This part joins a foundry robot's elbow to its wrist reducer and houses the drive shafts. Lengths are from the elbow's face, angles from the dowel.

- Elbow: bore 80 mm, 6 mm deep; four M8 threads on a 99 mm circle at ±45° and ±135°; a 6 mm dowel on the same circle.
- Reducer, at 230 mm: pilot 72 mm, 4 mm long; flange 104 mm; sixteen M5 threads on a 92 mm circle, the first at 11.25°.
- The reducer's turning screw heads sweep a circle of 60.5 mm just inside the tube.
- A 5 mm mastering pin enters the reducer end radially, at 225.5 mm and 180°.
- M8 threads for hose clips at 94 and 181 mm, 117° round.
- Load at the elbow: 410 N m bending, 220 N m torsion.
- Its mass hangs far out on the arm. Water and grit outside.
- 300 a year.

Mass out here loads every joint behind it, so I cast the tube in aluminium A356 round a sand core. Both ends are then turned, so the spigot and the pilot run true to each other.

The screw heads sweep 60.5 mm, which sets the bore at 64 mm. The waist is at least 76 mm outside, a wall of 6 mm. Taking the full 410 N m there, the bending stress is 410,000 / 21,400 mm³ = 19 MPa. The torsion adds a shear of 220,000 / 42,800 mm³ = 5 MPa, and together they come to √(19² + 3 × 5²) = 21 MPa. A356 in temper T6 yields at about 165 MPa.

At the elbow the tube swells to a collar of 118 mm for the M8 circle. Four milled notches, 22 mm wide, let the screws be laid in from the side and leave 15 mm of metal under their heads. The notch floors stay 10 mm outside the bore.

The front flange is 9 mm thick, and its screws enter from behind, beside the waist. The dowel hole clocks the tube, because the reamed mastering hole in the flange's rim has to stand at a known angle.

The part in build123d (millimetres):

```python
"""Forearm tube. z runs from the elbow's face to the reducer. The dowel stands at -45 degrees from x, and the brief's angles run from it toward x."""

import math
from collections import namedtuple
from functools import cache
from build123d import *

Side = namedtuple("Side", "name plane cuts")  # all that is machined from one direction; heights count from the plane
Skim = namedtuple("Skim", "name z span")  # an open flat face
Pocket = namedtuple("Pocket", "name outline top floor")
Rim = namedtuple("Rim", "name outline top floor width")  # the metal round an outline is taken away
BackFace = namedtuple("BackFace", "name outline z width cutter")  # a seat that is reached through its bore
SideFace = namedtuple("SideFace", "name points top floor")  # a tall upright face from one point to the other, with the metal on its right
Bore = namedtuple("Bore", "name d top floor at cored lead", defaults=((0, 0), 0, 0.5))  # a seat, with its lead-in
Holes = namedtuple("Holes", "name d points top depth through countersink", defaults=(True, 0))
Sinks = namedtuple("Sinks", "name d points top floor")
Taps = namedtuple("Taps", "name d points top depth through", defaults=(False,))
Reams = namedtuple("Reams", "name d points top depth through", defaults=(False,))
Break = namedtuple("Break", "name outline z opening", defaults=(False,))  # the edge of an outline, or of an opening, is chamfered
Keyseat = namedtuple("Keyseat", "name at top floor")  # for a parallel key that lies along x
PIPE = 9.73  # G1/8, for all air ports
PITCH = {3: 0.5, 4: 0.7, 5: 0.8, 6: 1, 8: 1.25, 10: 1.5, 16: 2, PIPE: 0.907}
TAP_DRILL = {3: 2.5, 4: 3.3, 5: 4.2, 6: 5, 8: 6.8, 10: 8.5, 16: 14, PIPE: 8.8}
CLEAR = {3: 3.4, 4: 4.5, 5: 5.5, 6: 6.6, 8: 9, 16: 18}
STOCK = 3
SLIP = 0.03
EDGE_BREAK = 0.5  # on cut edges that a hand meets
CENTRE = [(0, 0)]


def polar(radius, angle):
    return radius * math.cos(math.radians(angle)), radius * math.sin(math.radians(angle))


def ring(pcd, count, start=0, at=(0, 0)):
    return [(at[0] + x, at[1] + y) for x, y in (polar(pcd / 2, start + 360 * k / count) for k in range(count))]


def frame(x0, y0, x1, y1, r):
    return [(x0 + r, y0 + r, r), (x1 - r, y0 + r, r), (x1 - r, y1 - r, r), (x0 + r, y1 - r, r)]


def course(outline, inset=0):
    """The arcs (start, end, centre, radius) of an outline drawn in by inset; straight lines lie between them."""
    rounds = [(x, y, r - inset) for x, y, r in outline]
    normals = [math.atan2(b[1] - a[1], b[0] - a[0]) - math.acos((a[2] - b[2]) / math.dist(a[:2], b[:2])) for a, b in zip(rounds, rounds[1:] + rounds[:1])]
    return [(*((x + r * math.cos(n), y + r * math.sin(n)) for n in (normals[k - 1], normals[k])), (x, y), r) for k, (x, y, r) in enumerate(rounds)]


def facing(way, origin, x_dir):
    ways = {"+X": (1, 0, 0), "-X": (-1, 0, 0), "+Y": (0, 1, 0), "-Y": (0, -1, 0), "+Z": (0, 0, 1), "-Z": (0, 0, -1)}
    return Plane(origin, ways[x_dir], ways[way])


ZERO_PIN = 5
Compact = namedtuple("Compact", "d flange pilot out face rollers seal case_screws out_screws dowels")
ROLL_REDUCER = Compact(104, 24, 72, 66, 28, 7, 19, ring(92, 16, 11.25), ring(52, 8, 22.5), ring(52, 1))
TUBE_SPIGOT = 80
SPIGOT_LENGTH = 5
TUBE_PCD = 99
TUBE_LENGTH, COLLAR_R, COLLAR, TUBE_R, TUBE_BORE, TUBE_FLANGE, COLLAR_GRIP = 230, 59, 30, 39, 64, 9, 15
TUBE_REAR = [((TUBE_SPIGOT - SLIP) / 2 - 0.5, -SPIGOT_LENGTH), ((TUBE_SPIGOT - SLIP) / 2, 0.5 - SPIGOT_LENGTH), ((TUBE_SPIGOT - SLIP) / 2, 0), (COLLAR_R - 1, 0), (COLLAR_R, 1)]
TUBE_FRONT = [(ROLL_REDUCER.d / 2 - 0.5, TUBE_LENGTH), (ROLL_REDUCER.d / 2, TUBE_LENGTH - 0.5)]
TUBE_PILOT = [(ROLL_REDUCER.pilot / 2 + 0.5, TUBE_LENGTH), (ROLL_REDUCER.pilot / 2, TUBE_LENGTH - 0.5), (ROLL_REDUCER.pilot / 2, TUBE_LENGTH - 5)]
TUBE_CLOCK, TUBE_PLUGS = 45, ((94, 40.3), (181, 38.6))  # degrees from the dowel to x; the collar's screws lie on the x and y axes; two plugs close spare holes for hose clips: place, radius
TUBE_SIDES = [Side("front", Plane.XY.offset(TUBE_LENGTH), [Holes("reducer screws", CLEAR[5], ROLL_REDUCER.case_screws, 0, TUBE_FLANGE)]),
              *(Side("notch", facing(way, (0, 0, 0), "+Z").offset(COLLAR_R), [Pocket("screw notch", frame(COLLAR_GRIP, -11, 88, 11, 4.2), 0, -17)])
                for way in ("+X", "+Y", "-X", "-Y")),
              Side("rear", facing("-Z", (0, 0, 0), "+X"), [Holes("collar screws", CLEAR[8], ring(TUBE_PCD, 4), 0, COLLAR_GRIP), Reams("dowel", 6, ring(TUBE_PCD, 1, TUBE_CLOCK), 0, 6)])]
TUBE_JIG = [*(Side("plug", Plane(Rot(0, 0, 117 - TUBE_CLOCK) * facing("+X", (r, 0, z), "+Y").location), [Taps("plug", 8, CENTRE, 0, 9, True)]) for z, r in TUBE_PLUGS),
            Side("flange", Plane(Rot(0, 0, 180 - TUBE_CLOCK) * facing("+X", (ROLL_REDUCER.d / 2, 0, TUBE_LENGTH - TUBE_FLANGE / 2), "+Y").location),
                 [Reams("mastering hole of axis 4", ZERO_PIN, CENTRE, 0, 6)])]
SHAFT_KEY = 3
KEY_LENGTH = 12


def key_outline(x=0, y=0):
    return [(x + side * (KEY_LENGTH - SHAFT_KEY) / 2, y, SHAFT_KEY / 2) for side in (-1, 1)]


CUT = Mode.SUBTRACT


def wire(outline, inset=0):
    if len(outline) == 1:
        x, y, r = outline[0]
        return Wire.make_circle(r - inset, Plane((x, y, 0)))
    arcs, edges = course(outline, inset), []
    for (_, last, _, _), (start, end, _, _) in zip(arcs[-1:] + arcs[:-1], arcs):
        edges += [Edge.make_line(last, start), Edge.make_tangent_arc(start, Vector(start) - Vector(last), end)]
    return Wire(edges)


def slab(plane, outline, start, end, draft=0, edge=0, inset=0):
    """An outline drawn from one height to another; it narrows by the draft, and its far edge is rounded."""
    way = plane.z_dir * math.copysign(1, end - start)
    face = plane.offset(start) * Face(wire(outline, inset))
    face = face if face.normal_at().dot(way) > 0 else -face
    solid = Solid.extrude_taper(face, face.normal_at() * abs(end - start), draft) if draft else Solid.extrude(face, way * abs(end - start))
    return round_end(solid, way, edge) if edge else solid


def round_end(solid, way, radius):
    return solid.fillet(radius, solid.faces().filter_by(Axis((0, 0, 0), way)).sort_by(Axis((0, 0, 0), way))[-1].edges())


def turned(profile, plane=Plane.XY, mode=Mode.ADD):
    """A closed profile of (radius, height) or (radius, height, fillet) revolved about the plane's normal."""
    face = Face(Wire.make_polygon([(p[0], 0, p[1]) for p in profile]))
    for r, z, radius in (p for p in profile if len(p) == 3):
        face = face.fillet_2d(radius, [face.vertices().sort_by_distance((r, 0, z))[0]])
    add(plane * Solid.revolve(face, 360, Axis.Z), mode=mode)


def rod(d, start, end, plane=Plane.XY, points=CENTRE, mode=Mode.ADD):
    add([plane * Pos(x, y, min(start, end)) * Solid.make_cylinder(d / 2, abs(end - start)) for x, y in points], mode=mode)


def prism(points, start, end, plane=Plane.XY, mode=Mode.ADD):
    add(plane * Solid.extrude(Face(Wire.make_polygon([(x, y, start) for x, y in points])), (0, 0, end - start)), mode=mode)


def ridge(plane, height):
    """Gives draft to a face across the parting: it is highest along the plane's x and falls away to both sides."""
    eaves = height - 300 * math.tan(math.radians(1.2))
    prism([(-300, eaves), (0, height), (300, eaves), (300, height + 60), (-300, height + 60)], -300, 300, Plane(plane.origin, plane.y_dir, plane.x_dir), CUT)


def drilling(cut):
    """Diameter of a hole's drill, the depth of its full diameter, and the length of its 118 degree point."""
    if isinstance(cut, Taps):
        d, depth = TAP_DRILL[cut.d], cut.depth + (3.6 if cut.through else 2.5) * PITCH[cut.d]
    elif isinstance(cut, Reams):
        d, depth = cut.d - 0.2, cut.depth + (1.5 if cut.through else 0.5)
    else:
        d, depth = cut.d, cut.depth + 0.2 * cut.through
    return d, depth, d / 2 / math.tan(math.radians(59))


def room_of(cut):
    """The solids that a machining feature takes away."""
    spun = lambda profile: Solid.revolve(Face(Wire.make_polygon([(r, 0, z) for r, z in profile])), 360, Axis.Z)
    if isinstance(cut, Skim):
        return [slab(Plane.XY, frame(*cut.span, 1), cut.z, cut.z + 12)]
    if isinstance(cut, Pocket):
        return [slab(Plane.XY, cut.outline, cut.floor, cut.top + 1)]
    if isinstance(cut, Keyseat):
        return [slab(Plane.XY, key_outline(*cut.at), cut.floor, cut.top + 1)]
    if isinstance(cut, BackFace):
        return [slab(Plane.XY, cut.outline, cut.z, cut.z - cut.width)]
    if isinstance(cut, SideFace):
        a, b = (Vector(*p, cut.floor) for p in cut.points)
        return [Solid.make_box((b - a).length, 12, cut.top - cut.floor, Plane(a, b - a, (0, 0, 1)))]
    if isinstance(cut, Break):
        low, high = cut.z - EDGE_BREAK, cut.z + EDGE_BREAK
        if cut.opening:
            return [slab(Plane.XY, cut.outline, high, low - EDGE_BREAK, 45, inset=-2 * EDGE_BREAK)]
        return [slab(Plane.XY, cut.outline, low - EDGE_BREAK, cut.z, inset=-2 * EDGE_BREAK) - slab(Plane.XY, cut.outline, low - EDGE_BREAK, high, 45, inset=-EDGE_BREAK)]
    if isinstance(cut, Rim):
        return [slab(Plane.XY, [(0, 0, 1000)], cut.floor, cut.top) - slab(Plane.XY, cut.outline, cut.floor, cut.top)]
    r = cut.d / 2
    if isinstance(cut, Bore):
        mouth = [(r, cut.top - cut.lead), (r + cut.lead, cut.top), (0, cut.top)] if cut.lead else [(r, cut.top), (0, cut.top)]
        return [Pos(*cut.at) * spun([(0, cut.floor), (r, cut.floor), *mouth])]
    if isinstance(cut, Sinks):
        profile = [(0, 0), (r, 0), (r, cut.floor - cut.top), (0, cut.floor - cut.top)]
    else:
        d, depth, point = drilling(cut)
        sized = cut.depth + cut.through * (2 * PITCH[cut.d] if isinstance(cut, Taps) else 1)
        step = [] if isinstance(cut, Holes) else [(r, -sized), (d / 2, -sized)]
        sunk = getattr(cut, "countersink", 0) / 2
        mouth = [(sunk + 1, 1), (r, r - sunk)] if sunk else [(r, 1)]
        profile = [(0, 1), *mouth, *step, (d / 2, -depth), (0, -depth - point)]
    hole = spun(profile)
    return [Pos(x, y, cut.top) * hole for x, y in cut.points]


def machine(sides):
    for side in sides:
        for cut in side.cuts:
            add([side.plane * solid for solid in room_of(cut)], mode=CUT)


@cache
def tube_form():
    rim, under = ROLL_REDUCER.d / 2 + 2, TUBE_LENGTH - TUBE_FLANGE
    with BuildPart() as p:
        turned([(0, -10), (COLLAR_R + 2, -10), (COLLAR_R + 2, COLLAR - 4), (COLLAR_R - 3, COLLAR + 8, 20),
                (TUBE_R + 1, 88, 80), (TUBE_R - 1, 170, 300), (TUBE_R + 1.5, under - 3.5, 2), (rim, under - 1.5), (rim, TUBE_LENGTH + 5), (0, TUBE_LENGTH + 5)])
        ridge(Plane.XY, TUBE_LENGTH + STOCK)
        ridge(facing("-Z", (0, 0, 0), "+X"), SPIGOT_LENGTH + STOCK)
    return p.part


def tube_cores():
    with BuildPart() as p:
        rod(TUBE_BORE, -40, TUBE_LENGTH + 35)
    return [p.part]


under = TUBE_LENGTH - TUBE_FLANGE
with BuildPart() as p:
    add(tube_form())
    add(tube_cores(), mode=CUT)
    turned([(0, -SPIGOT_LENGTH), *TUBE_REAR, (COLLAR_R, under - 4), (TUBE_R + 2, under - 4), (TUBE_R + 2, under), (ROLL_REDUCER.d / 2, under),
            *TUBE_FRONT[::-1], *TUBE_PILOT, (0, TUBE_PILOT[-1][1])], mode=Mode.INTERSECT)
    machine(TUBE_SIDES + TUBE_JIG)

result = p.part
```
